- Upper leg of a 6.5 kg walking robot, between hip pitch and knee. The axes are parallel, 172 mm apart.
- Hip end: a servo's horn and idler, Ø28, faces 47 apart, each with eight M2.5 threads on Ø22 and a Ø10 hub 2 high. Hip parts between them reach 66 mm down from the axis as the leg swings.
- Knee end: the thigh carries a servo, tail up. Its tail ends 48.1 above the knee axis, and its case, 41 wide, ends 42.5 above it; flange faces are 34 apart, with M2.5 nuts 45.3 above the axis, 11 ahead of and behind it.
- The shin's fork needs the space within 35 mm of the knee axis.
- Three servo leads pass down inside. Their plugs measure 10 x 10.
- Either servo can stall at 5.5 N m.
- The loom is tied near the hip.
- Quantity: 10 a year.

Two servos and a bundle of leads set the shape: a fork above, a hollow neck, and a cap below. It is printed in ABS lying on its back, so that the layers run from hip to knee and bending doesn't peel them apart.

The fork's arms cover half of each disc and slide over the hubs. Five screws an arm sit in close 2.6 mm holes. They lie on half a circle, so their centroid is 5.3 mm below the axis. At stall the two outer screws on the horn, 12.2 mm from it, take up to 5.5 x 0.0122 / 0.000464 = 145 N each, where 0.000464 m² is the sum of the five squared distances. On 4.85 mm of plastic that is 12 MPa, and ABS yields near 40. The crotch lies 73 mm down, clear of the hip parts.

The neck is 28 x 26 mm round a 19 x 18 mm oval bore, which passes a plug's 14 mm diagonal.

The knee servo's tail seats against the cap, between two ears with four screws. The ears end 40.6 mm above the knee axis, so the shin's fork turns freely below. A 3 mm hole in each arm takes the loom's tie.

The model, in build123d:

```python
"""Thigh."""

import functools
import math
from collections import namedtuple
from build123d import *

X, Y, Z = Vector(1, 0, 0), Vector(0, 1, 0), Vector(0, 0, 1)
BOTH = (-1, 1)
THIGH = 172
Thread = namedtuple("Thread", "pitch clear head socket flats nut")
THREADS = {2: Thread(0.4, 2.4, 3.8, 1.5, 4, 1.6), 2.5: Thread(0.45, 2.8, 4.5, 2, 5, 2), 3: Thread(0.5, 3.4, 5.5, 2.5, 5.5, 2.4)}  # ISO 4762, ISO 4032
Servo = namedtuple("Servo", "name depth body nose body_tail width tail flange flange_t column rows tail_hole socket "
                            "disc disc_t face hub circle screw ratio grams stall speed")
MX28 = Servo("MX-28", 17.75, 12.3, 12, 33, 17.8, 38.6, 14.5, 3.5, 15, (5, -12, -29), (8.5, -35.8), -24,
             22, 3, 20.5, 8, 16, 2, 193, 72, 2.3, 300)
MX64 = Servo("MX-64", 20.5, 14.5, 13, 42.5, 20.1, 48.1, 17, 4, 17.3, (6, -16, -38), (11, -45.3), -32,
             28, 3.5, 23.5, 10, 22, 2.5, 200, 126, 5.5, 348)
CLOSE_HOLE = {2: 2.2, 2.5: 2.6}
PLAY = 0.3  # a side, round a servo or any other unit in a printed pocket
FIT = 0.15  # a side, between a servo and the printed fork or cheeks that it slides into; their screws close it
LEAD_IN = 0.6
FORK_TIP = {MX28: 3.5, MX64: 5.5}  # how far a fork arm reaches past the axis
CHEEK = 3
THIGH_HALF, THIGH_DEEP, THIGH_EDGE, THIGH_CROTCH, THIGH_NECK, THIGH_NECK_Z = 29.5, 30, 1.4, -73, 28, (-92, -107)
THIGH_BORE, THIGH_TIE_Z = 19, -36  # the loom is tied to the outer fork arm here
KNEE_CAP, KNEE_CAP_T, KNEE_GABLE, KNEE_EAR = (49, 38), 5, 5, 7.5
FORK_WALL = 5  # under the heads of the M2.5 x 8 horn screws
CABLE_BORE, TIE_HOLE = 13, 3  # the first sets the width of the leads' way out over the knee servo's tail; the second passes a cable tie


def pair(half, middle=0):
    return (middle - half, middle + half)


def rect(us, vs, radius=0):
    with BuildSketch() as sketch:
        with Locations((sum(us) / 2, sum(vs) / 2)):
            Rectangle(abs(us[1] - us[0]), abs(vs[1] - vs[0]))
        if radius:
            fillet(sketch.vertices(), radius)
    return sketch.sketch


def discs(d, points=((0, 0),)):
    with BuildSketch() as sketch:
        with Locations(*points):
            Circle(d / 2)
    return sketch.sketch


def oval(width, depth):
    with BuildSketch() as sketch:
        Ellipse(width / 2, depth / 2)
    return sketch.sketch


def outline(points, radius=0):
    """A polygon; a third number at a point is that corner's own radius."""
    turn = sum(a[0] * b[1] - b[0] * a[1] for a, b in zip(points, [*points[1:], points[0]]))
    with BuildSketch() as sketch:
        Polygon(*[p[:2] for p in (points if turn > 0 else points[::-1])], align=None)
        for u, v, *own in points:
            if r := own[0] if own else radius:
                fillet(sketch.vertices().sort_by_distance((u, v, 0))[0], r)
    return sketch.sketch


def both_halves(points):
    """The outline that is symmetric about u = 0, from its points at u > 0."""
    return [*points, *[(-u, *rest) for u, *rest in points[::-1]]]


def pad(axis, span, sketch, mode=Mode.ADD):
    """Extrudes a sketch over a span of an axis. The sketch lies in (y, z) for X, (x, z) for Y and (x, y) for Z."""
    low, high = sorted(span)
    plane = Plane.YZ.offset(low) if axis == X else Plane.XZ.offset(-high) if axis == Y else Plane.XY.offset(low)
    extrude(plane * sketch, amount=high - low, dir=plane.z_dir, mode=mode)


def pocket(axis, span, sketch):
    pad(axis, span, sketch, Mode.SUBTRACT)


def blend(*levels, mode=Mode.ADD, ruled=False):
    """A loft through (z, sketch) levels."""
    loft([Plane.XY.offset(z) * sketch.face() for z, sketch in levels], ruled=ruled, mode=mode)


def signed(s, span):
    return tuple(s * v for v in span)


def wider(span, by):
    return (min(span) - by, max(span) + by)


def on_circle(servo, angles):
    return [(servo.circle / 2 * math.cos(math.radians(a)), servo.circle / 2 * math.sin(math.radians(a))) for a in angles]


ALL_EIGHT = range(0, 360, 45)
FORK_HOLES = range(180, 361, 45)


def disc_holes(servo, angles=ALL_EIGHT):
    """Close holes, so that the screws carry the horn's torque without backlash."""
    return discs(CLOSE_HOLE[servo.screw], on_circle(servo, angles))


def hub_slot(servo, length):
    """Lets the hub of a horn or idler slide in from +v, through a flared mouth."""
    r = servo.hub / 2 + PLAY
    with BuildSketch() as slot:
        Circle(r)
        add(outline(both_halves([(r, 0), (r, length - 1), (r + 1, length), (r + 1, length + 1)])))
    return slot.sketch


def fork_cuts(servo):
    """Notch and five holes of a fork arm that comes from -v and covers half the disc."""
    with BuildSketch() as cuts:
        add(hub_slot(servo, FORK_TIP[servo]))
        add(disc_holes(servo, FORK_HOLES))
    return cuts.sketch


def fork_arm(servo, width, root, corner=3):
    with BuildSketch() as arm:
        add(outline(both_halves([(width / 2, root), (width / 2, FORK_TIP[servo], corner)])))
        add(fork_cuts(servo), mode=Mode.SUBTRACT)
    return arm.sketch


def fork_lead_in(servo, z, way):
    """For a fork whose axis is x and whose tips point along way * z."""
    pocket(Y, pair(30), mouth(servo.face + FIT, z + way * FORK_TIP[servo], way))


def mouth(half, at, way, size=LEAD_IN):
    """Chamfers both edges of a gap between u = +-half whose open end lies at v = at and faces way."""
    return outline(both_halves([(half, at - way * size), (half + size, at)]))


def flange_holes(servo, rows=(), tail=False, sides=BOTH):
    """Screw holes of a servo's flange, seen on its face with the tail toward -v."""
    return [(s * servo.column, servo.rows[k]) for s in sides for k in rows] + [(s * servo.tail_hole[0], servo.tail_hole[1]) for s in sides if tail]


CASE_CLEAR = THREADS[2.5].clear
CASE_HEAD = THREADS[2.5].head + 2 * PLAY
KNEE_HOLES = [(u, -THIGH - v) for u, v in flange_holes(MX64, tail=True)]


@functools.cache
def make_thigh():
    seat = -THIGH + MX64.tail  # the knee servo's tail bears here
    cap, inner = (pair(KNEE_CAP[0] / 2), pair(KNEE_CAP[1] / 2)), MX64.face + FIT
    fork, neck = rect(pair(THIGH_HALF), pair(THIGH_DEEP / 2), THIGH_EDGE), rect(pair(THIGH_NECK / 2), pair(THIGH_NECK / 2 - 1), 9)
    with BuildPart() as thigh:
        pad(Y, pair(THIGH_DEEP / 2), outline(both_halves([(THIGH_HALF, THIGH_CROTCH - 3), (THIGH_HALF, THIGH_CROTCH + 6), (inner, THIGH_CROTCH + 6), (inner, THIGH_CROTCH, 3)])))
        for s in BOTH:
            pad(X, signed(s, (inner, THIGH_HALF)), fork_arm(MX64, THIGH_DEEP, THIGH_CROTCH + 6))
            pocket(X, signed(s, (MX64.face + FORK_WALL, THIGH_HALF)), discs(CASE_HEAD, on_circle(MX64, FORK_HOLES)))
            pocket(X, signed(s, (inner, THIGH_HALF - CHEEK)), rect(pair(9), (THIGH_CROTCH + 8, -18), 8))
        pocket(X, pair(THIGH_HALF), discs(TIE_HOLE, [(6, THIGH_TIE_Z)]))
        fork_lead_in(MX64, 0, 1)
        pad(Z, (THIGH_CROTCH - 3, FORK_TIP[MX64]), fork, Mode.INTERSECT)  # its long edges are rounded, and blend into the neck
        blend((THIGH_CROTCH - 3, fork), (THIGH_NECK_Z[0], neck), ruled=True)
        pad(Z, THIGH_NECK_Z, neck)
        blend((THIGH_NECK_Z[1], neck), (THIGH_NECK_Z[1] - 7, rect(pair(THIGH_NECK / 2 + 2.5), pair(THIGH_NECK / 2 + 1.5), 9)),
              (seat + KNEE_CAP_T, rect(wider(cap[0], -2), wider(cap[1], -1), 6)))
        pad(Y, cap[1], outline(both_halves([(cap[0][1], seat + KNEE_CAP_T, 2), (cap[0][1], seat - KNEE_EAR, 1), (MX64.flange + FIT, seat - KNEE_EAR), (MX64.flange + FIT, seat)])))
        pad(Y, cap[1], outline([(-THIGH_NECK / 2, seat + KNEE_CAP_T), (0, seat + KNEE_CAP_T + KNEE_GABLE, 6), (THIGH_NECK / 2, seat + KNEE_CAP_T)]))
        pocket(Y, cap[1], mouth(MX64.flange + FIT, seat - KNEE_EAR, -1, LEAD_IN / 2))
        pocket(X, pair(MX64.depth + PLAY), rect(cap[1], (-THIGH, -THIGH + MX64.body_tail + PLAY)))
        pocket(X, pair(THIGH_HALF), discs(CASE_CLEAR, KNEE_HOLES))
        for s in BOTH:
            pocket(X, signed(s, (MX64.flange + FORK_WALL, THIGH_HALF)), discs(CASE_HEAD, KNEE_HOLES))
        blend((THIGH_CROTCH, oval(2 * THIGH_BORE, THIGH_BORE + 3)), *[(z, oval(THIGH_BORE, THIGH_BORE - 1)) for z in THIGH_NECK_Z], (seat, oval(THIGH_BORE + 6, THIGH_BORE + 10)),
              ruled=True, mode=Mode.SUBTRACT)
        pocket(Y, cap[1], outline(both_halves([(CABLE_BORE / 2 + 5, seat), (CABLE_BORE / 2 - 2, seat + 2)])))  # the leads turn out over the servo's tail
    return thigh.part


result = make_thigh()
```
